- Sits in a robot joint's circuit board, where wires leave a turning tube. Datum: the board's underside, z = 0, in mm.
- Board: 1.6 thick, with a round hole of 26 diameter that has a flat 12.3 from the centre.
- Tube: 21.98 outside, 18 bore, ends at z 1.6, but may stand up to 1.2 higher. It turns up to 270° each way at 180°/s and needs a bearing here, without grease.
- Below the board a ring turns with the tube; its top is at z −1.8.
- Wires come up through the tube in two bundles, which must be tied down here, clear of the tube's edge. They may tug upward.
- Three in each robot, 3,000 a year.

Bearing, edge guard and tie point are wanted in one small place, and no grease is allowed near the board. Acetal runs dry on a metal tube and is easily turned from bar.

The lower bore, 22.05 mm, carries the tube with 0.07 mm of play. It goes on to 1.2 mm above the tube's normal end, so a tube that stands high still doesn't jam. Above that the bore narrows to the tube's own 18 mm and covers its edge, and a 1 mm chamfer eases the wires over the rim.

A flange 1 mm thick under the board stops the guide from being pulled up, and then lies 0.8 mm above the turning ring. A milled flat keys it in the board's hole.

With the flange alone, the guide would sink those 0.8 mm and rub on the ring. So a groove 24.9 mm across, from z 1.5 to 3.2, takes an O-ring of 24 mm bore and 1.5 mm cord. Once the board is in place, the guide is pulled up against it and the O-ring is rolled on from above. It rests on the board and leaves the guide about 0.2 mm to sink, so some 0.6 mm stay free above the ring.

Two 3 mm holes, 6 mm apart, are drilled through both walls. They leave a 3 mm bar on each side, one for each bundle's tie.

The part in OpenSCAD (millimetres):

```openscad
// Heavy wire guide. Heights count from the floor of the joint's housing; the board's underside, z = 0 in the brief, is at 24.1 here.

$fn = 96;
eps = 0.01;

PLAY = 0.05;
LEAD_IN = 0.4;

tube_d = 23;
tube_bore = 18;
ring_seat = tube_d - 1;
guide_r = ring_seat / 2 + 2;

BRAKE_T = 1.5;
BOARD_T = 1.6;
LOW_SPACER = 14;
HIGH_SPACER = 7;
ENCODER_BOARD_Z = BRAKE_T + LOW_SPACER;
DRIVE_BOARD_Z = ENCODER_BOARD_Z + BOARD_T + HIGH_SPACER;
BOARD_TOP = DRIVE_BOARD_Z + BOARD_T;
TUBE_FLOAT = 1.2;  // so far may the inner tube stand high before it meets code ring or wire guide
GUIDE_FLANGE = [1.5, 1];  // width and thickness
GUIDE_FLAT = 0.7;
GUIDE_H = 7;
GUIDE_TIE = 3.5;
TIE_HOLE = 3;
TIE_PITCH = 6;
GUIDE_GROOVE = [0.5, 1.7];  // depth and width, for an O-ring of 1.5 cord that rests on the board and keeps the guide off the code ring

module wire_guide_blank() {
    flange_w = GUIDE_FLANGE[0];
    flange_t = GUIDE_FLANGE[1];
    r = guide_r - PLAY;
    bearing_r = (ring_seat + PLAY) / 2;
    bore_r = tube_bore / 2;
    low = DRIVE_BOARD_Z - flange_t;
    step = BOARD_TOP + TUBE_FLOAT;
    top = BOARD_TOP + GUIDE_H;
    groove_r = r - GUIDE_GROOVE[0];
    groove_low = BOARD_TOP - 0.1;
    groove_top = groove_low + GUIDE_GROOVE[1];
    bearing_chamfer = 0.3;
    mouth_chamfer = 1;

    rotate_extrude()
        polygon([
            [bearing_r, low + bearing_chamfer],
            [bearing_r + bearing_chamfer, low],
            [r + flange_w, low],
            [r + flange_w, DRIVE_BOARD_Z],
            [r, DRIVE_BOARD_Z],
            [r, groove_low],
            [groove_r, groove_low],
            [groove_r, groove_top],
            [r, groove_top],
            [r, top - LEAD_IN],
            [r - LEAD_IN, top],
            [bore_r + mouth_chamfer, top],
            [bore_r, top - mouth_chamfer],
            [bore_r, step],
            [bearing_r, step]
        ]);
}

module guide_tie_holes() {
    for (side = [-1, 1])
        translate([side * TIE_PITCH / 2, 0, BOARD_TOP + GUIDE_TIE])
            rotate([90, 0, 0])
                cylinder(d = TIE_HOLE, h = 2 * guide_r, center = true);
}

// Stands in the drive board, keyed by a flat. It is the inner tube's rear bearing, covers its mouth, and has two bars to tie the wires to.
module wire_guide() {
    difference() {
        wire_guide_blank();
        translate([-guide_r, guide_r - GUIDE_FLAT - PLAY, DRIVE_BOARD_Z])
            cube([2 * guide_r, 2, BOARD_T + GUIDE_H + eps]);
        guide_tie_holes();
    }
}

wire_guide();
```
